One cheek of a robot's forearm holds a train of spur gears in 150 ml of oil, under a cast cover. The joint has to keep oil in and coolant out, in every position of the arm. With the first gear's axis as datum, the cover's outline is a taut line round circles at (0, 0) radius 65.5 and (215, ±25.5) radius 40 mm, with a rim 10 mm wide. M4 screws pass at (-61, 0), (-36.5, ±49), (30, ±61), (95, ±61), (160, ±61), (222.5, ±60) and (250.5, ±20). The gears cross the joint plane; the largest, at x = 65 and 147, have a tip radius of 42 mm. 400 joints a year.

Oil at the inner edge and coolant at the outer one make nitrile the right rubber. I cut it by laser from 1 mm sheet as one closed ring.

The rim is narrow, and the screws stand only 4.5 mm from the cover's edge. With 4.5 mm holes and the ring 0.3 mm inside the outline, just under 2 mm of rubber is left outside the screws. The oil side has 3.25 mm on the rim, and the ring runs 2 mm further into the opening. The wider strip thus lies where the oil is. The thin outer strip is the part's weak spot, and it must be handled with care.

The overhang does not reach the gears. Beside the largest ones the ring's inner edge lies 53.5 mm from the centre line, 11.5 mm clear of the teeth.

CAD program (build123d, mm):

```python
"""Gear gasket."""

import math
from typing import NamedTuple
from build123d import *

GASKET = 1


def polar(r, angle, x=0, y=0):
    return x + r * math.cos(math.radians(angle)), y + r * math.sin(math.radians(angle))


def both_sides(*points):
    """The points, and their mirror images in the x axis."""
    return (*points, *((x, -y, *rest) for x, y, *rest in reversed(points) if y))


class Cover(NamedTuple):
    """A cast cover; z = 0 is its joint face."""
    shape: tuple  # circles (x, y, r) that its outline runs round, anticlockwise
    holes: tuple
    screw: int
    rim: float  # width of the joint face
    height: float
    shoulder: float  # width of the rounded edge
    edge: float = 0  # height of the upright band under that edge
    clamp: float = 4  # thickness under the screw heads
    skew: float = 0  # the crown leans toward -x by this share of the rounded edge
    pocket: float = 0  # for the screw heads, where a steep wall needs more than the usual
    ports: tuple = ()  # each has a boss under the crown
    open_corners: bool = False  # the screw pockets run out through the corners, where a counterbore would leave a thin lip


GEAR_COVER = Cover(((0, 0, 65.5), (215, -25.5, 40), (215, 25.5, 40)),
                   both_sides((-61, 0), (-36.5, 49), (30, 61), (95, 61), (160, 61), (222.5, 60), (250.5, 20)), 4, 10, 18, 9, 6, 4, 0, 10, both_sides((185, 36)))


def corners(shape, inset=0.0):
    """The arcs of an outline that runs round circles: centre, radius, and the directions in which each begins and ends."""
    turns = []
    for (x0, y0, r0), (x1, y1, r1) in zip(shape, (*shape[1:], shape[0])):
        turns.append(math.degrees(math.atan2(y1 - y0, x1 - x0) - math.acos((r0 - r1) / math.hypot(x1 - x0, y1 - y0))))
    arcs = []
    for k, (x, y, r) in enumerate(shape):
        start, sweep = turns[k - 1], (turns[k] - turns[k - 1]) % 360
        radius = max(r - inset, min(r, 2))
        x, y = polar((r - inset - radius) / math.cos(math.radians(min(sweep, 170) / 2)), start + sweep / 2, x, y)
        arcs.append((x, y, radius, start, start + sweep))
    return arcs


def outline(shape, inset=0.0):
    if len(shape) == 1:
        x, y, r = shape[0]
        return Face(Wire.make_circle(r - inset, Plane((x, y, 0))))
    arcs = [[polar(r, a, x, y) for a in (start, (start + end) / 2, end)] for x, y, r, start, end in corners(shape, inset)]
    edges = []
    for arc, after in zip(arcs, arcs[1:] + arcs[:1]):
        edges += [Edge.make_three_point_arc(*arc), Edge.make_line(arc[2], after[0])]
    return Face(Wire(edges))


cover = GEAR_COVER

with BuildPart() as part:
    with BuildSketch():
        add(outline(cover.shape, 0.3))
        add(outline(cover.shape, cover.rim + 2), mode=Mode.SUBTRACT)
        with Locations(*cover.holes):
            Circle(cover.screw / 2 + 0.25, mode=Mode.SUBTRACT)
    extrude(amount=GASKET)

result = part.part
```
